In a snap-action switch, a hand-driven slide must swing a cam through an 8 mm drive pin, and this arm takes the slide's push at the slide's own level. It turns on a 7.9 mm spindle, holds the pin 40 mm from that axis, and has 3.1 mm of height between a frame plate and the sleeve above. The slide's fork is 43 mm wide between its fingers and pushes the arm from 46 degrees before mid-swing to the middle, where a spring takes over and must throw the arm 46 degrees onward even if the slide stands still; in a jam the fingers press with up to 450 N square to the arm, anywhere along it. The pivots are greased, and 2,000 arms are needed a year.

The arm's width decides whether the switch can snap. From mid-swing the pin end moves 40 x sin 46° = 28.8 mm while the fork may stand still. With an arm 14 mm wide, the 43 mm fork leaves 29 mm free. A 15 mm arm would hit the far finger before the end of its swing.

The 14 mm also leaves 2.95 mm of steel beside the pin's 8.1 mm hole. The end is rounded about the pin, so a finger pressing there loads the pin directly. The spindle end is a fuller 16 mm round.

In a jam, 450 N midway between the pivots gives 450 x 40 / 4 = 4.5 N·m, about 46 MPa in the 3 x 14 mm section. S355 carries that easily. The arm is flat, so it is laser-cut from 3 mm sheet, which fits the 3.1 mm space, and zinc plated.

CAD program (FreeCAD, mm):

```python
"""Drive arm. It turns on the spindle under the cam's sleeve, in the slide's fork, and takes the drive pin with it."""

import FreeCAD as App
import Part
from FreeCAD import Vector

PLATE = 3
PIN = 8
DRIVE_R = 40
ARM_W = 14
LEVER_R = 8

# Arm with a round end at the drive pin
a = Vector(0, ARM_W / 2, 0)
b = Vector(-DRIVE_R, ARM_W / 2, 0)
c = Vector(-DRIVE_R, -ARM_W / 2, 0)
d = Vector(0, -ARM_W / 2, 0)
outline = Part.Wire([
    Part.LineSegment(a, b).toShape(),
    Part.Arc(b, Vector(-DRIVE_R - ARM_W / 2, 0, 0), c).toShape(),
    Part.LineSegment(c, d).toShape(),
    Part.LineSegment(d, a).toShape(),
])
arm = Part.Face(outline).extrude(Vector(0, 0, PLATE))
arm = arm.fuse(Part.makeCylinder(LEVER_R, PLATE)).removeSplitter()

# Holes for the spindle and the drive pin
for x in (0, -DRIVE_R):
    arm = arm.cut(Part.makeCylinder(PIN / 2 + 0.05, PLATE + 2, Vector(x, 0, -1)))

result = arm
Part.show(result)
```
